In a vacuum station, a disposable dust bag hangs on the end of an air duct. This part joins the two. Datum: the duct's axis, horizontal.
- The duct ends in a socket of 27.15 mm bore, 7 mm deep; keep an air way of at least 22 mm.
- The bag has a card collar 50 wide, 56 high and 2 mm thick, centred on the axis. The customer slides it in from above and draws it out upward.
- It must stop at the right height, even if pushed down with 50 N.
- A microswitch must tell that a bag is in. Its body is 12.8 × 5.8 mm; its conical plunger, 3.6 mm thick, stands out 2.8 mm and can travel 1.3 mm. It sits on the duct's side, 12 mm beside the axis and 22 mm below it.
- Dusty air, 16 kPa of suction. 60,000 a year, from moulds without lifters.

A flat plate with the spigot behind and the collar's guides in front does the job in one ABS moulding, all but the seal. A bare plate would not seal the collar: the suction draws it onto the lips, 0.1 mm off the plate, and dusty air would pass the bag by through a slit of about 7 mm² round the bore. So the plate has a recess round the bore, 25 mm inside, 33 mm outside and 1 mm deep, for a glued ring of soft closed-cell foam 1.5 mm thick, its outer and inner edges bevelled so that the collar rides over them on its way in and out. The collar squeezes the ring to 1.0 to 1.1 mm, so it still seals when the collar lies on the lips. The 1 mm of plate left behind the recess carries the customer's 50 N to the spigot at under 20 MPa, less than half of what ABS bears.

The plate is 56 × 62 mm and 2 mm thick. That thickness suits the switch: a plunger standing out 2.8 mm shows 0.8 mm through the 4 mm hole, and the collar, which has 0.1 mm of play in its slot, pushes 0.7 to 0.8 mm of it back. That leaves at least 0.5 mm of travel to spare; the switch must change over within 0.7 mm. A shallow frame behind locates the switch's body.

Two side rails stand 50.4 mm apart, and a ledge 30 mm long stops the collar below. Under 50 N its root of about 30 × 2 mm sees about 1 MPa in shear and 3 MPa in bending. Four lips overlap the collar's edges by about 2.5 mm and leave it a slot of 2.1 mm. With no lifters in the mould, the spigot's half reaches through a window under each lip to form it. The three sides of each core that meet the other half lean 3°, for at a plain draft of 0.6° they would rub on it, gall and flash. That widens the window at the plate's back by about 0.2 mm on each of them.

The spigot is 27 mm outside; its bore tapers from 23 to 22.7 mm for release.

CAD program (OpenSCAD, mm):

```openscad
/* Bag holder. The bag's collar slides down behind its four lips, and presses a switch through its face.
   The duct's horizontal axis is z here, from the plate's back toward the bag; y is up. */

$fn = 96;

WALL = 2.0;
DRAFT = 0.6;
SHUT_OFF = 3;  // lean of the faces on which the halves of the mould meet
LIFT_SIZE = [5.8, 12.8];
PIPE_D = 27;
PIPE_BORE = 23;
SOCKET_DEPTH = 7;
BAG_SWITCH = [-12, -22];

COLLAR = [50, 56, 2];  // the bag's card collar
SEAL = [25, 33, 1];  // recess of the collar's seal: inside and outside diameter, depth

w = COLLAR[0];
h = COLLAR[1];
t = COLLAR[2];
face = WALL;
top = face + t + 0.1;  // underside of the lips
eps = 0.01;

// A box from one level up to another; it narrows toward the end by the draft.
module box(x0, x1, y0, y1, start, end, lean = DRAFT) {
    d = (end - start) * tan(lean);
    polyhedron(
        points = [
            [x0, y0, start], [x1, y0, start], [x1, y1, start], [x0, y1, start],
            [x0 + d, y0 + d, end], [x1 - d, y0 + d, end], [x1 - d, y1 - d, end], [x0 + d, y1 - d, end]
        ],
        faces = [
            [0, 1, 2, 3], [4, 5, 1, 0], [7, 6, 5, 4],
            [5, 6, 2, 1], [6, 7, 3, 2], [7, 4, 0, 3]
        ]
    );
}

module sides() {
    children();
    mirror([1, 0, 0]) children();
}

// Three sides of each core meet the mould's other half; the fourth forms the rail, and has the plain draft.
module holder_cores() {
    x = w / 2;
    intersection() {
        box(-x - 0.3, x + 0.3, -h / 2, h / 2, -1, top + eps);
        sides()
            for (y = [-14, 14])
                box(x - 3, x + 3, y - 6.6, y + 6.6, -1, top + eps, SHUT_OFF);
    }
}

module plate() {
    linear_extrude(face)
        offset(r = 2) square([w + 6 - 4, h + 6 - 4], center = true);
}

module pipe() {
    translate([0, 0, -SOCKET_DEPTH])
        cylinder(h = SOCKET_DEPTH, r1 = PIPE_D / 2 - SOCKET_DEPTH * tan(DRAFT), r2 = PIPE_D / 2);
}

module pipe_bore() {
    translate([0, 0, -SOCKET_DEPTH - eps])
        cylinder(
            h = face + SOCKET_DEPTH + 2 * eps,
            r1 = PIPE_BORE / 2 - (face + SOCKET_DEPTH + eps) * tan(1),
            r2 = PIPE_BORE / 2 + eps * tan(1)
        );
}

module rails() {
    sides() box(w / 2 + 0.2, w / 2 + 2.2, -h / 2, h / 2, face, top, 1);
    box(-15, 15, -h / 2 - 2, -h / 2, face, top, 1);
}

module lips() {
    sides()
        for (y = [-14, 14])
            box(w / 2 - 2.5, w / 2 + 1.9, y - 6, y + 6, top, face + t + 1.6, 1);
}

// for a glued foam ring 1.5 thick, which is not drawn
module seal_recess() {
    d = SEAL[2] * tan(DRAFT);
    rotate_extrude()
        polygon([
            [SEAL[0] / 2 + d, face - SEAL[2]],
            [SEAL[1] / 2 - d, face - SEAL[2]],
            [SEAL[1] / 2, face],
            [SEAL[1] / 2, face + eps],
            [SEAL[0] / 2, face + eps],
            [SEAL[0] / 2, face]
        ]);
}

module switch_frame() {
    translate([BAG_SWITCH[0], BAG_SWITCH[1], -1.5])
        linear_extrude(1.5)
            difference() {
                square([LIFT_SIZE[1] + 2.6, LIFT_SIZE[0] + 2.6], center = true);
                square([LIFT_SIZE[1] + 0.2, LIFT_SIZE[0] + 0.2], center = true);
            }
}

difference() {
    union() {
        plate();
        pipe();
        rails();
        switch_frame();
    }
    pipe_bore();
    seal_recess();
    translate([BAG_SWITCH[0], BAG_SWITCH[1], -eps])
        cylinder(h = face + 2 * eps, d = 4);
    holder_cores();
}
lips();
```
